We need one half of a split clamp for the tubes of a camera gimbal on a rescue drone. Two halves face each other round a tube of 22 mm outside diameter. Along the tube, another clamp's flank comes within 7 mm of this clamp's middle.

Measured from the tube's axis: two M3 screws pass through both halves, 14.5 mm to either side, and a flat plate bears on the back of each half at 13 mm. On one of the tubes, a further plate is glued to the clamps' ends at 18 mm. The tube is thin-walled and must not be scored. Tube and plates are carbon fibre.

In a hard landing one pair of halves takes 250 N across the tube, parallel to the plates. Two pairs together must also stop it sliding under 40 N. The aircraft works in salt spray. One aircraft takes 25, so 2,500 a year.

I mill the half from aluminium 6061-T6 and anodise it against salt. The anodising comes last, after the holes, because bare aluminium corrodes fast where it touches carbon in salt water. The whole profile is cut from one side, along the tube's axis, and the screw holes follow in a jig.

It is 6 mm thick, which leaves 4 mm to the nearest flank. The back lies 13 mm from the axis, which leaves 2 mm over the tube. At 36 mm wide its ends meet the glued plate, and there is 1.9 mm of metal on either side of each 3.2 mm hole.

Each half stops 0.25 mm short of the middle. The 0.5 mm gap between two halves means that the screws squeeze the tube before the halves meet. A 0.5 mm chamfer along both lips keeps a sharp edge off the tube.

The 250 N is shared by two halves: 125 N on 2 × 1.9 × 6 mm beside a screw is about 5.5 MPa in shear. The load acts up to 13 mm from the plate, so it also bends that section, with at most 125 × 13 = 1,625 N·mm. On a section modulus of 44 mm³ that is 37 MPa, and 6061-T6 yields at about 240 MPa. The size follows from the screws and the plates, not from stress.

CAD program (CadQuery, mm):

```python
"""Narrow clamp."""

import math
import cadquery as cq

TUBE_D = 22
TUBE_R = TUBE_D / 2
M3_CLEAR = 3.2
LEAD_IN = 0.5
CLAMP_W, CLAMP_H, CLAMP_SLIT = 36, 13, 0.25
CLAMP_BOLT = 14.5
NARROW_T = 6


def clamp_section(half, high, bore, gap):
    """Half a split clamp."""
    lip = math.sqrt(bore**2 - (gap + LEAD_IN) ** 2)
    return (
        cq.Workplane("XY")
        .moveTo(lip + LEAD_IN, gap)
        .lineTo(half, gap)
        .lineTo(half, high)
        .lineTo(-half, high)
        .lineTo(-half, gap)
        .lineTo(-lip - LEAD_IN, gap)
        .lineTo(-lip, gap + LEAD_IN)
        .threePointArc((0, bore), (lip, gap + LEAD_IN))
        .close()
    )


thickness = NARROW_T
hole = M3_CLEAR

clamp = (
    clamp_section(CLAMP_W / 2, CLAMP_H, TUBE_R, CLAMP_SLIT)
    .extrude(thickness / 2, both=True)
    .faces(">Y")
    .edges("|Z")
    .fillet(1)
    .faces(">Y")
    .workplane(origin=(0, 0, 0))
    .pushPoints([(-CLAMP_BOLT, 0), (CLAMP_BOLT, 0)])
    .hole(hole)
)

result = clamp
```
